Design one length of the guide rail that a gantry robot's carriage rolls on. Five equal lengths butt to fill 6,025 mm, above and below on an aluminium beam.

Datum: the corner where the rail's back edge meets its seat. The beam gives a flat seat from 0 to 32 mm outward, its last 3 mm rounded off, and a 3 mm shoulder at 0, with a relief groove of 1 mm radius along its foot. M8 screws go into a slot 16 mm out, through a 4.5 mm lip, into threads 8 mm deep; 20 mm screws are in stock. The rollers have a 90° V groove, centred 9 mm above the seat. Their axes stand 72 mm out, the V's theoretical point lies at a radius of 25 mm, and the groove is relieved to 24 mm.

A roller presses with up to 5.5 kN toward the shoulder and 0.7 kN sideways. Dust settles on the rail; felts wipe it and leave oil. 600 a year.

Line contact under 5.5 kN in dust needs a hard surface, and the screwed-down body should stay tough. 42CrMo4 does both: the rail is milled from bright flat, induction-hardened on the V only, then ground.

The section is 46 × 18 mm. Its V would come to a point at 47 mm, where the rollers' grooves meet, but a 2 mm land cuts it at 46 mm, so the tip never touches the groove's bottom. Roller force pushes the rail against its shoulder, so the screws needn't stop it from sliding. They must stop it from tipping: the force acts 9 mm above the seat, and the sideways load can lift the V up to 47 mm out. About the back corner that makes at most 5.5 × 9 + 0.7 × 47 = 82 Nm, or 5.2 kN on a screw 16 mm out if it takes all. An M8 screw of class 8.8, tightened to about 16 kN, holds that.

The screws sit 16 mm out, in the middle of the 32 mm seat. Counterbores 10.5 mm deep sink the heads and leave 7.5 mm under them, which with the 4.5 mm lip gives a 20 mm screw its full 8 mm of thread.

Fourteen holes at 85 mm hold the length. One more, 20 mm from each end, keeps the butt joints level for the rollers. Each rail is 1,205 mm long.

The part in OpenSCAD (millimetres):

```openscad
// Rail.

$fn = 96;
eps = 0.01;

CLEAR = 9;
COUNTERBORE = 14;
RAIL_W = 46;
RAIL_T = 18;
RAIL_LAND = 2;
RAIL_SCREW_LINE = 16;
RAIL_PITCH = 85;
RAIL_BORE = 10.5;
RAIL_APEX = RAIL_W + RAIL_LAND / 2;
RAIL_L = 1205;
RAIL_END_SCREW = 20;
count = 14;
RAIL_HOLES = concat(
    [for (k = [0 : count - 1]) RAIL_PITCH * (k - (count - 1) / 2)],
    [for (s = [-1, 1]) s * (RAIL_L / 2 - RAIL_END_SCREW)]
);

module counterbored(d, bore_d, depth) {
    translate([0, 0, -RAIL_T - eps])
        cylinder(d = d, h = RAIL_T + 2 * eps);
    translate([0, 0, -depth])
        cylinder(d = bore_d, h = depth + eps);
}

// Across the rail from its inner edge, up from its seat: a 90 degree V with a land at its tip.
module rail_section() {
    root = RAIL_APEX - RAIL_T / 2;
    polygon([
        [0, 0],
        [root, 0],
        [RAIL_W, (RAIL_T - RAIL_LAND) / 2],
        [RAIL_W, (RAIL_T + RAIL_LAND) / 2],
        [root, RAIL_T],
        [0, RAIL_T]
    ]);
}

difference() {
    rotate([90, 0, 90])
        linear_extrude(height = RAIL_L, center = true)
            rail_section();
    for (x = RAIL_HOLES)
        translate([x, RAIL_SCREW_LINE, RAIL_T])
            counterbored(CLEAR, COUNTERBORE, RAIL_BORE);
}
```
